Each eye of a robot head takes either a camera or a white dummy ball. This frame sits on the front of the eye's holder and suits both. Positions are from the line of sight, on the holder's front face.

- The holder has four holes for M1.6 screws from behind, at ±14 mm across and ±7 mm up. About 1.6 mm of each screw comes through.
- Two bosses, 8 mm wide and 2 mm high, stand on it; their outer faces are 11.65 mm above and below centre.
- The camera's circuit board is 22.8 mm square, with its corners rounded to 1.5 mm and a notch round each boss. Its ears and the lens's are 4 mm wide and 26 mm long overall.
- The ball's flat back, 2 mm ahead of the holder, is 37.9 mm across. Its two M1.6 screws pass at ±16 mm.
- The eye turns between fork prongs 14 mm above and below centre.
- Eight a year.

One frame for both eyes needs a window for the camera and a seat for the ball. It is a 2 mm plate, milled from 6061, which fills the gap between holder and ball and gives the M1.6 screws a metal thread.

The outline is a 38 mm circle, so it carries on the ball's edge. It is cut to 27 mm high, which leaves 0.5 mm to each fork prong.

The window is 23.4 mm square. It leaves 0.3 mm round the circuit board and only 0.05 mm at the holder's bosses, so the bosses set the frame's height before the screws go in. Its corners have a 1.3 mm radius for the cutter. A slot 4.6 mm wide across the middle clears the ears.

The rim is 1.8 mm at top and bottom. The four threads stand beside the window, with 1.5 mm of metal between.

The model, in OpenSCAD:

```openscad
// Eye frame. It looks along -y, with z up; the origin is on the line of sight, 2.5 mm behind the holder's front face.

$fn = 96;

CLEAR = 1.8;
RIM_R = 19;
RIM_H = 27;
RIM_FRONT = -4.5;
RIM_T = 2;
WINDOW = 23.4;
WINDOW_R = 1.3;  // the mill rounds the window's corners
RIM_SCREW = [14, 7];
RIM_SCREW_D = 1.6;
BALL_SCREW_X = 16;
LENS_SCREW_X = 11;
LENS_SLOT_W = 4.6;
BOTH = [-1, 1];

module rim() {
    intersection() {
        circle(RIM_R);
        square([2 * RIM_R + 2, RIM_H], center = true);
    }
}

module window() {
    offset(r = WINDOW_R)
        square(WINDOW - 2 * WINDOW_R, center = true);
}

module lens_slot() {
    hull()
        for (s = BOTH)
            translate([s * LENS_SCREW_X, 0])
                circle(d = LENS_SLOT_W);
}

module rim_screws() {
    for (a = BOTH, b = BOTH)
        translate([a * RIM_SCREW[0], b * RIM_SCREW[1]])
            circle(d = RIM_SCREW_D);
}

module ball_screws() {
    for (s = BOTH)
        translate([s * BALL_SCREW_X, 0])
            circle(d = CLEAR);
}

translate([0, RIM_FRONT + RIM_T, 0])
    rotate([90, 0, 0])
        linear_extrude(RIM_T)
            difference() {
                rim();
                window();
                lens_slot();
                rim_screws();
                ball_screws();
            }
```
